Inside a control box, all switchgear is wired on a plate at the bench, which then goes in through the box's mouth, 680 mm wide and 820 high. Design the plate; 200 a year.

From the centre of the mouth, x right and z up: four M6 standoffs, 12 mm long, are pressed through the 2 mm back wall and project 10 mm from it at x = ±310, z = ±370. Two motor drives of 5.5 kg, 180 mm deep, have M5 fixings at x = 30 and 150, and at x = 190 and 310, all at z = -317 and -3. Three equipment rails have M5 fixings at x = -305 and -15, at z = 210, -70 and -280. The rail gear adds 4 kg.

Screws are 12 mm long, and there is no access behind the plate once it is in. The drives should be earthed through their feet.

The mouth sets the size: 660 × 780 mm passes with 10 mm at each side and 20 mm above and below.

With no access behind, every device is screwed into the plate itself. At 5 mm thick it gives an M5 screw six turns, where 3 mm would give fewer than four. A 12 mm screw through a thin rail comes out about 6 mm at the back, which leaves 4 of the 10 mm between plate and wall. The 15 kg of equipment hardly loads a plate this thick. But the plate itself weighs 20 kg, so two people must lift the wired 35 kg into the box.

There are fourteen tapped holes, eight for the drives and six for the rails, and four 7 mm holes for the M6 standoffs, with 0.5 mm of play all round.

The material is S235, laser-cut, then drilled and tapped. I have it zinc-plated, not painted, because zinc conducts and the drives' feet can earth through it without any scraping. Corners have a 5 mm radius so that they do not catch cables on the way in.

The model, in CadQuery:

```python
"""Mounting plate. Here z is measured from the underside of the box, 450 mm below the centre of the mouth; y runs toward the back wall."""

import cadquery as cq

BOX_H = 900
PLATE = (660, 780)
PLATE_T = 5
PLATE_SCREWS = (620, 740)
DRIVE_X = (90, 250)
DRIVE_Z = 290
DRIVE_SCREWS = (120, 314)
DIN_X = -160
DIN_Z = (660, 380, 170)
DIN_SCREWS = 290


def grid(w, h, x=0, y=0):
    return [(x + i * w / 2, y + j * h / 2) for i in (-1, 1) for j in (-1, 1)]


def holes(d, points):
    return cq.Workplane("XZ").pushPoints(points).circle(d / 2).extrude(-PLATE_T)


PLATE_TAPS = [hole for x in DRIVE_X for hole in grid(*DRIVE_SCREWS, x, DRIVE_Z)] + [(DIN_X + s * DIN_SCREWS / 2, z) for z in DIN_Z for s in (-1, 1)]

result = (
    cq.Workplane("XZ", origin=(0, 0, BOX_H / 2))
    .rect(*PLATE)
    .extrude(-PLATE_T)
    .edges("|Y")
    .fillet(5)
    .cut(holes(7, grid(*PLATE_SCREWS, 0, BOX_H / 2)))
    .cut(holes(5, PLATE_TAPS))
)
```
